- Holds a spherical roller bearing on the end of a fixed pin, at each end of a robot's counterbalance cylinder.
- Datum: the pin's end face, 50 mm across with a 22 mm bore. The bearing's inner ring, also of 50 mm bore, ends level with it and rests on a 58 mm shoulder at its other side.
- An M20 x 120 bolt passes through cap and pin into a thread that begins 76 mm below the end face. Its head is 30 mm across. Tightened to about 150 kN, it also keeps the pin from rocking.
- The outer ring swings and tilts slightly. The circlip beside it is about 77 mm inside, and the cap must stay clear of it.
- Dusty hall.
- 1,600 a year.

The cap is really a heavy washer: it passes the bolt's 150 kN into the pin and just overlaps the bearing's ring. The bore's chamfer leaves the head the ring between 23 and 30 mm to press on, 291 mm², which is 515 MPa. That calls for C45 rather than mild steel.

I make it 10 mm thick. Spreading at 45°, the load from a 30 mm head then reaches the pin's full 50 mm. A thicker cap would take thread from the bolt, which now keeps 34 mm, or 1.7 diameters.

The outside is 58 mm, the same as the shoulder behind the bearing, so the inner ring is stopped alike on both sides. It isn't clamped, since the pin's end takes the bolt's load. The 58 mm leave about 9.5 mm all round to the circlip. The bore is 22 mm for the M20. It is turned from bar with 0.5 mm chamfers, either way up, and blackened.

CAD program (OpenSCAD, mm):

```openscad
// Pin cap.

$fn = 96;

CLEAR = 22;  // ISO 273 medium, M20
LEAD = 0.5;  // lead-in chamfer of shafts and seats

SPHERICAL_WIDTH = 28;  // bearing WS22210
PIN_SEAT_Y = 343;
PIN_DEPTH = 30;
PIN_BOLT_GRIP = 86;  // through cap and pin, into the floor of the pin's bore
BALANCE_Y = 375;
PIN_BEARING = BALANCE_Y - SPHERICAL_WIDTH / 2 - PIN_SEAT_Y;  // where it begins on its pin
PIN_END = PIN_BEARING + SPHERICAL_WIDTH;
PIN_LAND = 58;
PIN_CAP_GAUGE = PIN_BOLT_GRIP - PIN_DEPTH - PIN_END;

// Profile of a plain ring, with chamfered ends.
module hoop(bore, d, z0, z1, edge) {
    a = bore / 2;
    b = d / 2;
    polygon([
        [a + edge, z0], [b - edge, z0], [b, z0 + edge], [b, z1 - edge],
        [b - edge, z1], [a + edge, z1], [a, z1 - edge], [a, z0 + edge]
    ]);
}

// It seats on the pin's end, level with the bearing's ring.
module pin_cap() {
    rotate_extrude()
        hoop(CLEAR, PIN_LAND, 0, PIN_CAP_GAUGE, LEAD);
}

pin_cap();
```
